On a landing pad, four bars push an aircraft's feet to the middle, and each bar is tied at both ends to a yoke under the pad by a member that rides on a guide carriage. Heights count from the guide rail's axis. In one pair the bar lies at +33 mm and the yoke at -51; in the other the bar lies at +53 and the yoke at -31. Bars and yokes are 12 mm thick, with two M5 threads in each end, 16 mm apart along the travel; at one end they must float on 6 mm shoulder screws. The carriage has four M3 threads on a 20 mm square and is 45 mm long. There is 30 mm of room outside it in the pair with the bar at +53; in the other pair a frame rail leaves only 17 mm, from +26 mm upward, while the pad is up. Each member takes up to 200 N along the travel, in rain, and 1,600 are made a year.

Both pairs have the same 84 mm between bar and yoke; only the carriage sits 20 mm differently. One plate therefore serves all eight places. It has three rows of M3 clearance holes, 20 mm apart: one pair uses the upper two rows, the other pair the lower two.

The plate is 6061, 5 mm thick, laser-cut and then drilled in a jig. It is 44 mm wide, so it stays within the carriage's length, and 98 mm high, which covers bar and yoke with 1 mm to spare at each end.

The bar holes are 6.2 mm. They guide the 6 mm shoulders at the floating end, and the M5 cap screws at the fixed end clamp through the same size.

The worst bending is at the upper row in use, 43 mm below the higher bar: 200 x 43 / 1,457 mm³ = 6 MPa. Anodising suits the wet place.

CAD program (FreeCAD, mm):

```python
"""Bar link. Two of its three rows of small holes take the guide's carriage: the upper two where the bar lies at +33, the lower two where it lies at +53.
Here z = 0 lies 23 above the guide rail's axis in the first pair, and 43 above it in the second."""

import FreeCAD as App
import Part
from FreeCAD import Vector

PAD_T = 3
RING_H = 40
RING_Z = -PAD_T - RING_H / 2
BAR_T = 12
BAR_Z, YOKE_Z, BAR_STEP, BAR_SCREWS = 10, -74, 20, (-8, 8)
SLIDE_HOLES = 10
LINK_W = 44
LINK_T = 5
LINK_HOLE = 6.2
X = Vector(1, 0, 0)
CLEAR = {3: 3.4, 4: 4.5, 5: 5.5, 6: 6.6, 8: 9}


def holes(starts, way, d, depth):
    return [Part.makeCylinder(d / 2, depth, Vector(*start), way) for start in starts]


def oblong(x0, x1, y0, y1, z0, z1, r):
    """A plate that lies in y and z, with its four corners rounded."""
    plate = Part.makeBox(x1 - x0, y1 - y0, z1 - z0, Vector(x0, y0, z0))
    corners = [e for e in plate.Edges if abs(e.CenterOfMass.x - (x0 + x1) / 2) < 1e-6]
    return plate.makeFillet(r, corners)


rows = [RING_Z + SLIDE_HOLES - BAR_STEP * k for k in range(3)]
link = oblong(0, LINK_T, -LINK_W / 2, LINK_W / 2, YOKE_Z - BAR_T / 2 - 1, BAR_Z + BAR_T / 2 + 1, 3)
link = link.cut(holes([(0, s * SLIDE_HOLES, z) for s in (-1, 1) for z in rows], X, CLEAR[3], LINK_T))
link = link.cut(holes([(0, y, z) for y in BAR_SCREWS for z in (BAR_Z, YOKE_Z)], X, LINK_HOLE, LINK_T))

result = link
Part.show(result)
```
